- Right half of the box that confines the arc where a knife blade leaves its contact, at 575 V and 30 A. The left half meets it on the pole's centre plane.
- Datum: the contact's screw and the top of the base.
- The blade, 3 mm thick and 14 mm deep, pivots 70 mm in front and 26 mm up. Its tip swings 45° on a 78 mm radius. Closed, its lower edge is 19 mm up.
- The contact is 18 mm wide, 12 mm long and 31.5 mm high. Its conductor, 16 mm wide, leaves backward, 0.5 mm proud of the base.
- Inside go four steel splitters, 26 x 19.6 x 1.5 mm. Each has a notch for the blade's tip in its front edge, 14 mm deep, 9 mm wide at its mouth and 3 mm at its end.
- M4 screws come up through the base on the centre plane, 14 mm in front and 25 mm behind. Their nuts are 7 mm across flats.
- Room: 96 mm high; 44 mm in front, 37 mm behind.
- Hot gas must not blow toward the fuses, which are in front.
- 6,000 a year.

Splitting the chute on the blade's plane lets every recess be moulded straight into the joint face, with no undercuts. It is compression moulded in BMC, which stands up to arcs, with 1° of draft in the recesses.

The half is 55 mm long, 93 mm high and 15 mm thick. In front, a slot 4 mm deep makes 8 mm with the other half, so the 3 mm blade passes freely. It runs from 18 to 87.8 mm up, because the open blade's tip still stands in it at about 85 mm.

Behind the slot the arc chamber is 7 mm deep. Four grooves go 3 mm deeper and hold the splitters by their edges, one above another in the arc's path. A 10 mm deep pocket clears the contact.

A vent in the rear edge, 7 mm deep and from 38 to 79 mm up, leads gas away from the fuses. With the other half, which needs the same vent, it opens 14 x 41 = 574 mm², and the splitters leave 14 x (43 - 4 x 1.5) = 518 mm² on the way to it. The blade's slot stays open in front with 8 x 69.8 = 558 mm². That is over four times the 4 x 30 = 120 mm² of a vent 2 mm deep and 30 mm high, with which most of the gas would blow toward the fuses, which the brief forbids. About half of the outlet is still in front, so the larger vent lessens the miss but does not surely end it. How much gas still blows out there is to be tested, and no series may be made until the test shows that it stays off the fuses. If it does not, the slot must also become as narrow as the blade's side play allows, and the test be repeated.

Two pockets near the bottom trap the M4 nuts between the halves, so the screws can be tightened from below. Two holes take 3 mm rivets that join the halves.

CAD program (FreeCAD, mm):

```python
"""Chute right. Half an arc chute: x from its front, y up, z from the joint face.

The screw of the contact (the jaw) is at x = 21, the top of the base at y = 0.
JAW_Y and CHUTE_Y count from the front end of the switch's box, PIVOT_Z, BASE_TOP and STRAP_TOP up from its underside.
"""

import math

import FreeCAD as App
import Part
from FreeCAD import Vector

SHEET = 1.5
LINER = (204, 287, 1.5)
BASE_H = 25
SEAT = 1
BASE_TOP = SHEET + LINER[2] + BASE_H
COPPER = 1.5
STRAP = 16
STRAP_TOP = BASE_TOP - SEAT + COPPER
JAW_Y = 304
PIVOT_Z = 54
BLADE = (78, 14, 3)
CHUTE_Y, CHUTE, CHUTE_RIVETS = 283, (55, 93, 15), ((32, 86.5), (47, 27))
CHUTE_SCREWS, CHUTE_NUT_H = (7, 46), 6
SPLITTER, SPLITTER_AT, SPLITTER_HS = (26, 19.6, 1.5), 35, (42, 51, 60, 69)


def patch(x0, x1, y0, y1, low=0, high=0, z=0):
    """A rectangle from edge to edge at height z, with radii for its low and high corners."""
    sides = [((x0 + low, y0), (x1 - low, y0)),
             ((x1, y0 + low), (x1, y1 - high)),
             ((x1 - high, y1), (x0 + high, y1)),
             ((x0, y1 - high), (x0, y0 + low))]
    # the corner at the end of each side: centre, radius, start angle
    corners = [(x1 - low, y0 + low, low, 270), (x1 - high, y1 - high, high, 0),
               (x0 + high, y1 - high, high, 90), (x0 + low, y0 + low, low, 180)]
    edges = []
    for (start, end), (x, y, r, angle) in zip(sides, corners):
        edges.append(Part.makeLine(Vector(*start, z), Vector(*end, z)))
        if r:
            edges.append(Part.makeCircle(r, Vector(x, y, z), Vector(0, 0, 1), angle, angle + 90))
    return Part.Wire(edges)


def tapered(depth, taper, x0, x1, y0, y1, low=0, high=0):
    """A block up from the joint face, its sides leaning in by taper degrees."""
    d = depth * math.tan(math.radians(taper))
    bottom = patch(x0, x1, y0, y1, low, high)
    top = patch(x0 + d, x1 - d, y0 + d, y1 - d, low - d if low else 0, high - d if high else 0, depth)
    return Part.makeLoft([bottom, top], True, True)


def chute_form():
    length, height, t = CHUTE
    form = tapered(t, 0.6, 0, length, 0, height, 0, 5)
    # all round the top face but for its lower edge
    rim = [e for e in form.Edges if e.CenterOfMass.z > t - 0.01 and e.CenterOfMass.y > 1]
    return form.makeFillet(4, rim)


length, height, t = CHUTE
sill, jaw = PIVOT_Z - BLADE[1] / 2 - BASE_TOP - 1, JAW_Y - CHUTE_Y
pockets = [(7, 10, 34, sill - 1, 80, 3), (7, 25, length - 5, 37, 80, 3),  # arc chamber: depth, then edges
           (10, jaw - 7, jaw + 7, -2, 37, 1),  # jaw
           (STRAP / 2 + 0.5, jaw, length + 1, -2, STRAP_TOP - BASE_TOP + 0.5, 0),  # conductor
           (7, length - 8, length + 1, 38, 79, 0),  # vent, away from the fuses, as deep as the arc chamber
           *[(10, SPLITTER_AT - 13.3, SPLITTER_AT + 13.3, h - 0.25, h + SPLITTER[2] + 0.25, 0) for h in SPLITTER_HS],
           *[(4.2, x - 3.65, x + 3.65, CHUTE_NUT_H - 0.05, CHUTE_NUT_H + 3.5, 0) for x in CHUTE_SCREWS],  # nuts
           *[(2.2, x - 2.2, x + 2.2, -2, 14, 0) for x in CHUTE_SCREWS]]
half = chute_form()
for depth, x0, x1, y0, y1, r in pockets:
    half = half.cut(tapered(depth, 1, x0, x1, y0, y1, r, r))
# the blade swings clear of both ends of its slot
half = half.cut(tapered(4, 1, -1, 15, sill, height - 5.2))
for x, y in CHUTE_RIVETS:
    half = half.cut(Part.makeCone(1.85, 1.6, t, Vector(x, y, 0)))

result = half.removeSplitter()
Part.show(result)
```
